Inner half shell of a walking toy robot's right leg. Positions are (rearward, height above the floor); depths run from the leg's seam toward the body.

- Leg lever: blade 7.4 wide, depth 10 to 13, upright below the hip at (4, 98). A 3.46 eye at (4, 66).
- A link, 4 wide, depth 5.5 to 8.5, moves inside the leg from (−6, 105) to (5, 24).
- Hip bosses enter from the body above height 94.
- Shoe: 5.1 hole at (15, 17), in a face at depth 18.4. Its instep, 34 high, rocks 7.2° each way inside the leg.
- Outer half: its screw arrives at (10.6, 88). Its posts, 4.6 across, stand 0.8 past the seam at (−4.8, 43) and (16.8, 42).
- Room: depth 18 above height 79 (pelvis), 27 below.
- Load: 70 N fore or aft at the ankle.
- 100,000 a year.

The shell must pass a pull at the ankle into the lever, so the grip on the lever comes first. Four cross ribs at heights 66, 70, 84 and 91.5 are notched for the blade. The pairs act about 20 mm apart: 70 × 71 / 20 is 250 N, or some 125 N a rib. On 1.2 × 3 mm that is 35 MPa, close enough to the yield of ABS to need a test. The ribs end at depth 9.5, 1 mm clear of the link. A 3.4 mm peg in the lever's eye carries the leg.

A 5 mm peg inside the ankle disc turns in the shoe. The hem is cut away round the instep so that the shoe can rock, and the top is open for the hip bosses.

Moulded ABS, 1.5 mm thick and some 3 mm at the raised panels, suits this mix of sculpture and seats. The block under the knee, at heights 46 to 60, would be about 5 mm across and 4.4 mm deep if it were solid: it would sink and hold up the moulding. So the shell's hollow runs on into it above height 50.7, open to the seam, and leaves 1.5 mm outside; lower down it would break into the groove that crosses the block at height 49. The lip under that groove stays solid, some 2 mm thick. Two screws enter from this side in deep wells, and one post receives the third from outside. Knee and ankle discs stand out to 20 and 24.9, clear of the other leg.

The part in build123d (millimetres):

```python
"""Right leg inner."""

import math
from bisect import bisect
from functools import cache
from itertools import accumulate
from build123d import *

WALL = 1.5  # all shells
DRAFT = 1.5  # outer faces, degrees
RIB_DRAFT = 0.6  # ribs, bosses and bores
RIB = 1.1
PLAY = 0.2  # running clearance of moulded pieces
SCREW_LENGTH = 8  # tapping screw 2.3 x 8
PILOT, THROUGH, WELL, POST = 1.8, 2.6, 4.8, 4.6  # diameters at a screw
WELL_WALL, WELL_FLOOR, NEST = 1.1, 1.6, 0.8  # the post's tip nests in the end of the well
CUT, KEEP = Mode.SUBTRACT, Mode.INTERSECT


def slope(degrees):
    return math.tan(math.radians(degrees))


def polar(radius, degrees, centre=(0, 0)):
    return centre[0] + radius * math.cos(math.radians(degrees)), centre[1] + radius * math.sin(math.radians(degrees))


def rect(x0, x1, y0, y1):
    return [(x0, y0), (x1, y0), (x1, y1), (x0, y1)]


def inset(points, by):
    """The polygon, anticlockwise, with every side moved inward."""
    if sum(a[0] * b[1] - a[1] * b[0] for a, b in zip(points, points[1:] + points[:1])) < 0:
        points = points[::-1]
    out = []
    for a, b, c in zip(points[-1:] + points, points, points[1:] + points[:1]):
        u, v = (Vector(b) - Vector(a)).normalized(), (Vector(c) - Vector(b)).normalized()
        shift = Vector(-u.Y - v.Y, u.X + v.X) * (by / (1 + u.dot(v)))
        out.append((b[0] + shift.X, b[1] + shift.Y))
    return out


def outline(points, by, height, corner):
    """A closed wire, inset, at height(x, y). Its corners are blended over that length; a negative length draws it as one curve."""
    plain, spots = inset(points, 0), [Vector(x, y, height(x, y)) for x, y in inset(points, by)]
    if not corner:
        return Wire.make_polygon(spots)
    sides = [math.dist(a, b) for a, b in zip(plain, plain[1:] + plain[:1])]
    share, edges, knots, run = [min(abs(corner) / side, 0.5) for side in sides], [], [], [0]
    for k, here in enumerate(spots):
        before, after = spots[k - 1], spots[(k + 1) % len(spots)]
        edges.append(Edge.make_bezier(here + (before - here) * share[k - 1], here, here + (after - here) * share[k]))
        stretches = [(edges[-1], 0.9 * (share[k - 1] * sides[k - 1] + share[k] * sides[k]), 2)]
        if share[k] < 0.45 or corner > 0 and share[k] < 0.5:
            edges.append(Edge.make_line(here + (after - here) * share[k], after + (here - after) * share[k]))
            long = sides[k] * (1 - 2 * share[k])
            stretches.append((edges[-1], long, min(math.ceil(long / abs(corner) / 1.5), 6)))
        for edge, long, count in stretches:
            knots += [edge @ (i / count) for i in range(count)]
            run += [run[-1] + long * (i + 1) / count for i in range(count)]
    return Wire(edges if corner > 0 else [Edge.make_spline(knots, periodic=True, parameters=run)])


def tiers(points, levels, corner=0):
    """A solid through copies of one outline; levels are (z, inset)."""
    return Solid.make_loft([outline(points, by, lambda x, y: z, corner) for z, by in levels], ruled=True)


def prism(points, z0, z1, draft=DRAFT, corner=0, by=0):
    """The outline at z0, narrowing toward z1."""
    return tiers(points, [(z0, by), (z1, by + abs(z1 - z0) * slope(draft))], corner)


def turned(profile, x=0, y=0):
    """A solid of revolution about z through (radius, z) points."""
    section = Face(Wire.make_polygon([(r, 0, z) for r, z in profile]))
    return Solid.revolve(section, 360, Axis.Z).rotate(Axis.Z, 100).translate((x, y, 0))


def peg(x, y, d, z0, z1, draft=RIB_DRAFT):
    """A round peg, d across at z0 and narrowing toward z1."""
    return turned([(0, z0), (d / 2, z0), (d / 2 - abs(z1 - z0) * slope(draft), z1), (0, z1)], x, y)


def lying(profile, at, way):
    """A solid of revolution about a line along the parting; profile is (radius, distance along it)."""
    way = Vector(way).normalized()
    level = Vector(-way.Y, way.X, 0).normalized()
    side = level * 0.6 + level.cross(way) * 0.8
    return Solid.revolve(Face(Wire.make_polygon([Vector(at) + way * s + side * r for r, s in profile])), 360, Axis(at, way))


def half(side, z=0):
    """All that lies on one side of the parting."""
    return Solid.make_box(600, 600, 200, Plane((-300, -300, z if side > 0 else z - 200)))


def arch(u0, u1, high, power, lean, ends=True):
    """Half a cross-section from u1 over the crown to u0: power 2 is an ellipse, 6 nearly square."""
    mid, wide = (u0 + u1) / 2, (u1 - u0) / 2
    lean = min(lean * abs(high), 0.5 * wide)
    turns = [k * math.pi / 240 for k in range(241)]
    rise = [math.sin(t) ** (2 / power) if 0 < k < 240 else 0 for k, t in enumerate(turns)]
    fine = [complex(mid + (wide - lean * r) * math.copysign(abs(math.cos(t)) ** (2 / power), math.cos(t)), high * r) for t, r in zip(turns, rise)]
    run = [0, *accumulate(abs(b - a) for a, b in zip(fine, fine[1:]))]
    spots = [(bisect(run, s := run[-1] * k / 12) - 1, s) for k in range(1, 12)]
    points = [fine[0], *(fine[i] + (fine[i + 1] - fine[i]) * (s - run[i]) / (run[i + 1] - run[i]) for i, s in spots), fine[-1]]
    ways = [Vector(-lean, 0, way * high).normalized() * (run[-1] / 12) for way in (1, -1)]
    crown = Edge.make_spline([Vector(p.real, 0, p.imag) for p in points], ways, parameters=list(range(13)), scale=False)
    return Wire([crown, Edge.make_line((u0, 0, 0), (u1, 0, 0))])


def even(rows, step):
    """Rows at even steps, on curves through the given ones that never overshoot."""
    steps = [math.hypot(b[0] - a[0], max(abs(v - u) for u, v in zip(a[1:4], b[1:4]))) for a, b in zip(rows, rows[1:])]
    rates = [[(v - u) / h for u, v in zip(a, b)] for a, b, h in zip(rows, rows[1:], steps)]
    slopes = [rates[0], *([2 * p * q / (p + q) if p * q > 0 else 0 for p, q in zip(a, b)] for a, b in zip(rates, rates[1:])), rates[-1]]
    out, count = [], max(round(sum(steps) / step), 14)
    for i in range(count):
        s, k = i * sum(steps) / (count - 1), 0
        while k < len(steps) - 1 and s > steps[k]:
            s, k = s - steps[k], k + 1
        t, h = s / steps[k], steps[k]
        out.append(tuple((1 + 2 * t) * (1 - t) ** 2 * a + t * (1 - t) ** 2 * h * p + t * t * (3 - 2 * t) * b + t * t * (t - 1) * h * q
                         for a, b, p, q in zip(rows[k], rows[k + 1], slopes[k], slopes[k + 1])))
    return out


class Skin:
    """The sculpted outside of one half shell, lofted along y.

    rows: (y, x0, x1, height from the parting, fullness). side: 1 above the parting, -1 below.
    start, end: (depth, fullness in plan, fullness in height) of a round end.
    """

    def __init__(self, rows, side=1, start=None, end=None, step=3.5):
        self.rows, self.side, self.start, self.end, self.step = rows, side, start, end, step

    @cache
    def laid(self, wall):
        given, last = self.rows, len(self.rows) - 1
        lean = lambda k, i: math.hypot(1, (given[min(k + 1, last)][i] - given[max(k - 1, 0)][i]) / (given[min(k + 1, last)][0] - given[max(k - 1, 0)][0]))
        rows = [(y, a + wall * lean(k, 1), b - wall * lean(k, 2), h - wall * lean(k, 3), n) for k, (y, a, b, h, n) in enumerate(given)]
        for way, how in ((1, self.start), (-1, self.end)):
            (y, a, b, h, n), *rest = rows[::way]
            tip = [(y - way * wall / 2, a, b, h, n)]
            if how:
                depth, plan, crown = how
                spots = [(1 - f ** crown) ** (1 / crown) for f in (0.08, 0.16, 0.25, 0.35, 0.45, 0.55, 0.65, 0.75, 0.84, 0.91, 0.96, 0.99, 1)]
                spots = [t for t in spots if t < 0.9985]
                wide = [(b - a) / 2 * (1 - t ** plan) ** (1 / plan) for t in spots]
                tip = [(y + way * (depth - (depth - wall) * t), (a + b) / 2 - w, (a + b) / 2 + w, h * (1 - t ** crown) ** (1 / crown), n) for t, w in zip(spots, wide)]
            rows = (tip + rest)[::way]
        return even(rows, self.step)

    @cache
    def solid(self, wall=0):
        """The body with its surface moved inward by wall; it runs a little past the parting."""
        rows, wires = self.laid(wall), []
        past = 1.2 + wall / 5 + self.step / 25
        for k, (y, a, b, h, n) in enumerate(rows):
            p, q = rows[max(k - 1, 0)], rows[min(k + 1, len(rows) - 1)]
            steep = min(math.hypot(1, max(abs(q[1] - p[1]), abs(q[2] - p[2])) / max(q[0] - p[0], 1e-3)), 4)
            wires.append(arch(a, b, self.side * (h + past), n, slope(DRAFT) * steep).translate((0, y, -self.side * past)))
        return Solid.make_loft(wires)

    def height(self, x, y, wall=0):
        """z of the surface over a point."""
        rows = self.laid(wall)
        k = min(max(bisect([r[0] for r in rows], y), 1), len(rows) - 1)
        t = min(max((y - rows[k - 1][0]) / (rows[k][0] - rows[k - 1][0]), 0), 1)
        _, a, b, h, n = (u + (v - u) * t for u, v in zip(rows[k - 1], rows[k]))
        return self.side * h * max(1 - abs((2 * x - a - b) / (b - a)) ** n, 0) ** (1 / n)

    def stamp(self, points, low, high, bevel, corner):
        """A prism through the surface, from low to high above it, that narrows outward by bevel."""
        if abs(bevel) < 0.5:
            return prism(points, -2 * self.side, 45 * self.side, math.copysign(RIB_DRAFT, bevel), -corner)
        cx, cy = (sum(p[i] for p in points) / len(points) for i in (0, 1))
        spots = [(x, y) for a, b in zip(points, points[1:] + points[:1]) for x, y in (a, ((a[0] + b[0]) / 2, (a[1] + b[1]) / 2))] + [(cx, cy)]
        rises = [(x - cx, y - cy, self.height(x, y) - self.height(cx, cy)) for x, y in spots]
        xx, xy, yy, xz, yz = (sum(r[i] * r[j] for r in rises) for i, j in ((0, 0), (0, 1), (1, 1), (0, 2), (1, 2)))
        gx, gy = (xz * yy - yz * xy) / (xx * yy - xy * xy), (yz * xx - xz * xy) / (xx * yy - xy * xy)
        plane = lambda x, y: gx * (x - cx) + gy * (y - cy)
        spots += inset(points, -abs(bevel) / 2)
        under = min(self.side * (self.height(x, y, -low) - plane(x, y)) for x, y in spots) - 0.7
        over = max(self.side * (self.height(x, y, -high) - plane(x, y)) for x, y in spots) + 0.7
        return Solid.make_loft([outline(points, by, lambda x, y: plane(x, y) + self.side * z, -corner) for z, by in ((under, -bevel / 2), (over, bevel / 2))], ruled=True)

    def pads(self, outlines, rise, bevel=0, corner=0):
        """Panels that stand proud of the surface."""
        return common(self.solid(-rise), *[self.stamp(p, 0, rise, bevel or 0.1, corner) for p in outlines])

    def dents(self, outlines, depth, corner=0, on=0):
        """Cutters for recesses in the surface, or in a panel of height on."""
        return Compound([self.stamp(p, 0, 0, -0.1, corner) for p in outlines]) - self.solid(round(depth - on, 2))

    def pocket(self, points, rise, wall):
        """The room behind a panel that stands so far proud, which keeps the wall even."""
        return common(self.solid(round(wall - rise, 2)), self.stamp(inset(points, wall), 0, rise, 0.1, 0))

    def depth(self, x, y, d):
        """How far from the parting a hole of that diameter reaches the inside of the wall."""
        return min(abs(self.height(*polar(d / 2, 90 * k, (x, y)), WALL)) for k in range(4))

    def layer(self, points, outer, inner, corner=0, by=0):
        """What lies between two depths of the surface, within an outline."""
        return common(self.solid(outer), prism(points, -2 * self.side, 45 * self.side, 0, -corner, by)) - self.solid(inner)


def common(body, *tools):
    with BuildPart(mode=Mode.PRIVATE) as shared:
        join(body)
        join(*tools, mode=KEEP)
    return shared.part


def hollow(side, rooms, *features):
    """What is cut from the body of a half shell: all beyond the parting, and its rooms less the bosses and ribs that stand in them."""
    with BuildPart(mode=Mode.PRIVATE) as room:
        join(half(-side), *rooms)
        if features:
            join(*features, mode=CUT)
    return room.part


def post(x, y, tip, side, d=POST):
    return peg(x, y, d, tip, 48 * side, -RIB_DRAFT)


def rib(points, tip, side):
    return prism(points, tip, 48 * side, -RIB_DRAFT)


def pilot(x, y, tip, side, depth=SCREW_LENGTH):
    """The core hole of a post, with a lead-in."""
    return turned([(0, tip - side), (PILOT / 2 + 0.25, tip - side), (PILOT / 2 + 0.25, tip), (PILOT / 2, tip + side * 0.3), (PILOT / 2 - depth * slope(0.5), tip + side * depth), (0, tip + side * depth)], x, y)


def well_tube(x, y, tip, side):
    """The outside of a screw well whose end nests over a post with its tip at z = tip."""
    return peg(x, y, WELL + 2 * WELL_WALL, tip - side * NEST, side * 48, -RIB_DRAFT)


def well_bore(x, y, tip, side, more=0):
    return peg(x, y, WELL + 2 * more, tip + side * (WELL_FLOOR - more), side * 50, -RIB_DRAFT)


def well_holes(x, y, tip, side):
    """Head room, screw hole and nest of a well."""
    return [well_bore(x, y, tip, side), peg(x, y, THROUGH, tip - side / 2, tip + side * 3, 0), peg(x, y, POST + PLAY, tip, tip - side * 1.5, -5)]


def fixings(spots, side, wells, skin=None, tip=None):
    """Bosses and holes of the screws that close two half shells; wells is the side that the screws enter from. The posts are cored down to the wall of their skin."""
    tip = wells * NEST if tip is None else tip
    if side == wells:
        return [well_tube(x, y, tip, side) for x, y in spots], [hole for x, y in spots for hole in well_holes(x, y, tip, side)]
    return [post(x, y, tip, side) for x, y in spots], [pilot(x, y, tip, side, max(skin.depth(x, y, PILOT) - side * tip, SCREW_LENGTH)) for x, y in spots]


def join(*shapes, mode=Mode.ADD):
    """Adds shapes to the piece that is being built, or cuts or keeps them."""
    add([s for shape in shapes for s in shape.solids()], mode=mode, clean=False)


HIP = (4, 98)
ANKLE = (15, 17)
LEG_X = 28  # seam of each leg and middle of its foot
LEVER_X = 15
BAR = 3
HUB_X = 25
LEG_ROWS = [(16, -12.5, 32.5, 20.1, 20.1), (33, -11.5, 27, 18.4, 19.4), (45, -10, 21, 14.8, 17.6), (55, -10.5, 15.5, 12.6, 16), (64, -12, 13, 11.3, 15.8), (76, -13.5, 14.5, 11.3, 17), (101.3, -14.5, 15.5, 10.5, 17.2)]
LEG = {1: Skin([(y, a, b, out, 2.6) for y, a, b, out, _ in LEG_ROWS], 1, None, (14, 2.7, 2.1), 4), -1: Skin([(y, a, b, inn, 2.9) for y, a, b, _, inn in LEG_ROWS], -1, None, (14, 2.7, 2.6), 4)}
KNEE, KNEE_D, KNEE_FACES = (12, 65.5), 13, {1: 14, -1: 20}
ANKLE_D, ANKLE_FACE, ANKLE_GAP, ANKLE_PEG, SHOE_PAD = 20, 24.6, 20.6, 5, 18.4
LEG_HEM = [(-16, 5), (37, 5), (37, 23.5), (28, 23), (24, 21), (15, 24), (7, 21.5), (1, 23.4), (-3, 27.4), (-7, 31.4), (-16, 35)]  # cut away to clear the shoe
CHEEK = [(6, 18), (24, 18), (24.5, 26), (19, 38), (4, 38), (1.5, 27)]  # from the calf to the ankle
TENDON = [(13.5, 60.5), (17.2, 59.5), (21.9, 49.5), (19.6, 46.2), (17.5, 47)]  # block under the knee
TENDON_ROOM = [(11, 50.7), (19.6, 50.7), (16.1, 58.2), (11, 59.6)]  # the shell's hollow runs on into the block, above the groove that crosses it
HEEL_ARCH = [(0, -3), (8.7, -3), (8.2, 0.6), (7.4, 1.2), (5.4, 1.3), (4.8, 2), (0, 2.2)]
HIP_OPENING = [(-9.3, 93.8), (9.8, 93.8), (9.8, 106), (-9.3, 106)]  # under the pelvis
THIGH_SCREW, SHIN_SCREWS = (10.6, 88), [(-4.8, 43), (16.8, 42)]
LEVER_WIDE = 7.4
LEVER_EYE = 66
LEVER_PEG = 3.4
LEVER_SEATS = (LEVER_EYE, 70, 84, 91.5)  # notched cross ribs that grip the blade's edges


def leg_room(side, wall):
    top, knee = ANKLE_FACE - wall, KNEE_FACES[side] - wall
    r, k = ANKLE_D / 2 - wall, KNEE_D / 2 - wall
    disc = [(0, 10), (r + 0.6, 10), (r, top - 1.3), (r - 1.3, top)] + ([(r - 3, top), (r - 3.5, top - 0.5), (r - 4.6, top - 0.5), (r - 5.2, top + 0.1), (0, top + 0.3)] if not wall else [(0, top)])
    cap = [(0, -0.5 - wall), (k + 0.2, -0.5 - wall), (k - 0.15, knee - 1.2), (k - 1.2, knee)] + ([(k - 2.6, knee), (k - 3, knee - 0.45), (0, knee - 0.3)] if not wall else [(0, knee)])
    cheek = [outline(CHEEK, wall + by, lambda x, y: side * (z - wall - (y - 20) * lean), 0) for z, lean, by in ((8, 0, 0), (22.2, 0.27, 0.3), (23.4, 0.27, 1.6 - wall / 2))]
    return [LEG[side].solid(wall), turned([(r, z * side) for r, z in disc], *ANKLE), turned([(r, z * side) for r, z in cap], *KNEE), Solid.make_loft(cheek, ruled=True)]


def leg_hem(side, more=0):
    return prism(LEG_HEM, -2 * side, (ANKLE_GAP + more) * side, RIB_DRAFT, by=-more)


def hip_opening(more=0):
    return prism(HIP_OPENING, 2, -25, -RIB_DRAFT, by=-more)


@cache
def leg_half(side):
    skin = LEG[side]
    lever_in, lever_out, rib_top = LEVER_X - LEG_X, LEVER_X + BAR - LEG_X, HUB_X - LEG_X
    plates = [[(0, 55.5), (0, 34), (4.5, 27.5), (12, 29.5), (19.5, 29), (18.5, 38), (9, 56)]] + [[(-5, 81.4), (5, 79), (5.5, 92), (-4, 93)]] * (side > 0)  # calf, thigh
    steps = [[(-20, 79.5), (-2, 77), (8, 75.5), (20, 78), (20, 79.6), (8, 77.1), (-2, 78.6), (-20, 81.1)]]  # round the thigh
    slots = [rect(5.5, 12.8, y, y + 1.8) for y in (37, 41.5)] + [rect(-2.6, 3.2, y, y + 1.5) for y in (82.3, 85.5, 88.7)] * (side > 0)
    seams = [p for y in (37.5, 48.5) for p in (rect(-20, -1.5, y, y + 0.7), rect(50 - 0.75 * y, 40, y, y + 0.7))]
    thigh, shin = fixings([THIGH_SCREW], side, 1, skin), fixings(SHIN_SCREWS, side, -1, skin)
    notch = prism(rect(HIP[0] - LEVER_WIDE / 2, HIP[0] + LEVER_WIDE / 2, LEVER_EYE - 4, HIP[1] - 4), lever_in, 0, -RIB_DRAFT, by=-0.03)
    stays = [rib(rect(-20, 20, y - 0.6, y + 0.6), lever_out + 0.5, -1) for y in LEVER_SEATS] if side < 0 else []
    ankle = turned([(r, z * side) for r, z in ((1.3, 13), (ANKLE_PEG / 2 - 0.4, 13), (ANKLE_PEG / 2 - 0.08, 13.5), (ANKLE_PEG / 2, SHOE_PAD + PLAY), (3.5, SHOE_PAD + PLAY), (3.6, ANKLE_FACE - 1), (1.1, ANKLE_FACE - 1))], *ANKLE)
    with BuildPart() as shell:
        join(*leg_room(side, 0), skin.pads(steps, 0.7), skin.pads(plates, 1.3, bevel=1.2), skin.pads([[(-20, 55.5), (-6, 55.5), (-1.6, 57), (-1.6, 59.4), (-20, 62)]], 1.6))  # the last is the knee guard
        join(tiers(TENDON, [(-side / 2, 0), (3.4 * side, 0.1), (4.4 * side, 0.9)]), lying(HEEL_ARCH, (30.3, 22.5, 0), (*polar(1, 18), 0)))
        join(skin.dents(slots, 0.6, on=1.3), skin.dents(seams, 0.35), mode=CUT)
        join(hollow(side, [*leg_room(side, WALL), tiers(TENDON_ROOM, [(-side / 2, 0), ((4.4 - WALL) * side, 0.1)])], *thigh[0], *shin[0], *stays), leg_hem(side), *thigh[1], *shin[1], *[hip_opening(), notch] * (side < 0), mode=CUT)
        if side > 0:  # a blade presses the lever into its seats
            join(ankle, common(rib(rect(HIP[0] - RIB / 2, HIP[0] + RIB / 2, LEVER_SEATS[1] - 0.5, LEVER_SEATS[-1] + 1), rib_top + 0.03, 1), skin.solid(WALL / 2), half(-1, 0.5)))
        else:
            join(ankle, turned([(0, -skin.depth(HIP[0], LEVER_EYE, 0) - 0.3), (LEVER_PEG / 2, -skin.depth(HIP[0], LEVER_EYE, 0) - 0.3), (LEVER_PEG / 2, lever_out - 0.4), (LEVER_PEG / 2 - 0.4, lever_out), (0, lever_out)], HIP[0], LEVER_EYE))
    return shell.part


shape = leg_half(-1)
about = Plane.XY

with BuildPart() as other:
    join(shape)
    mirror(about=about, mode=Mode.REPLACE)

result = other.part
```
